Under a helicopter's tail boom hangs a fin. It steadies the aircraft in forward flight, and if the tail drops on landing it must touch the ground before the tail rotor does.

- It is carried by two round posts, 14 mm in front and 8 mm behind, 154 mm apart. They reach 42 mm down from their flanges, under which the heads of the flange screws stand out 2.75 mm.
- Heights are from the flanges' underside: the ground is 644 mm below, and the tail rotor's lowest point is 244 mm below and 298 mm behind the front post. The rotor is 650 mm across and turns 190 mm to port of the fin.
- The aircraft tips about a ground point 1,197 mm ahead of the front post.
- Standing level, the fin must stay 300 mm off the ground.
- Side area at least 0.05 m²; side load 50 N at the lower end.
- Rain and sun. 15 a year.

Touching first means reaching low and far back, so the fin is swept. Its lower end lies about 320 mm above the ground, and meets it when the aircraft tips 13.2°; the rotor, whose round disc touches a little behind its lowest point, would need 14.6°. The chord tapers from 264 mm at the top to about 130 mm, which gives some 0.058 m² of side area.

A hollow, tapered, swept aerofoil would need a mould. At 15 a year I print it in PA12 powder. Walls are about 3 mm where the fin is thickest, 1.8 mm near the nose and up to 6 mm toward the rear, and the hollow is open at the bottom, so loose powder and rain can leave.

The top 44 mm are solid and hold two holes, 39 mm deep, in which the posts are bonded with 0.1 mm of glue all round. Printed holes can come out 0.3 mm tight, so both are reamed to size first. The section is 30 mm thick at the front post. At the rear one it is only 10.6 mm, which leaves 1.2 mm of wall beside the 8.2 mm hole. That is the thinnest place. The side load bends the posts with 16 N m, and the front one, nine times as stiff, takes most of that. But the fin's lower end lies behind both posts, so 50 N there push the rear post with about 71 N, and the front one with 21 N the other way. With its share of the bending, the rear post presses on its hole with under 2 MPa, which the thin wall holds, as printed PA12 bears over 40 MPa.

The part in CadQuery (millimetres):

```python
"""Fin. z is the height above the ground, with the flanges' underside at 644; y runs aft, with the front post at 1732."""

import math
import cadquery as cq

BOTH = (1, -1)


def cos(degrees):
    return math.cos(math.radians(degrees))


def steps(start, end, step):
    count = max(round(abs(end - start) / step), 1)
    return [start + (end - start) * k / count for k in range(count + 1)]


BAND_Y = (1732, 1886)
FIN_POSTS = (14, 8)
POST_DEPTH = 38
FIN = [(640, 1658, 1922, 30), (345, 1878, 2008, 15), (322, 1894, 1960, 8)]  # z, leading edge, trailing edge, thickness; of the last row only z is used


def aerofoil(t):
    """Half thickness of NACA 0012 at that share of the chord, for a chord of 1."""
    return 0.6 * (0.2969 * math.sqrt(t) - 0.126 * t - 0.3516 * t ** 2 + 0.2843 * t ** 3 - 0.1015 * t ** 4)


CHORD_STEPS = [(1 - cos(a)) / 2 for a in steps(0, 180, 11.25)]


def foil_section(points, tail):
    """points: the port side from the leading edge back, tail: the mirrored starboard side."""
    return cq.Wire.assembleEdges([
        cq.Edge.makeSpline(tail[:0:-1] + points, parameters=list(range(2 * len(points) - 1))),
        cq.Edge.makeLine(points[-1], tail[-1]),
    ])


def sections(rows, inset=0):
    return [foil_section(*([cq.Vector(side * ((thick - 2 * inset) * aerofoil(t) / 0.12 + (0.2 if inset else 0.7) * t), lead + inset + (trail - lead - 18 * inset) * t, z)
                            for t in CHORD_STEPS] for side in BOTH)) for z, lead, trail, thick in rows]


def row(z):
    share = (FIN[0][0] - z) / (FIN[0][0] - FIN[1][0])
    return [a + (b - a) * share for a, b in zip(*FIN[:2])]


below = (
    cq.Workplane("XY")
    .box(60, 400, 60, centered=(True, True, False))
    .translate((0, 0, -60))
    .rotate((0, 0, 0), (1, 0, 0), 11)
    .translate((0, FIN[1][2], FIN[1][0]))
)
hollow = cq.Solid.makeLoft(sections([row(FIN[0][0] - POST_DEPTH - 6), row(FIN[2][0] - 8.5)], 3), True)

fin = (
    cq.Workplane(obj=cq.Solid.makeLoft(sections([FIN[0], row(FIN[2][0] - 8)]), True))
    .cut(below)
    .cut(hollow)
)
for y, d in zip(BAND_Y, FIN_POSTS):
    fin = fin.faces(">Z").workplane(origin=(0, y, FIN[0][0])).hole(d + 0.2, POST_DEPTH + 1)

result = fin
```
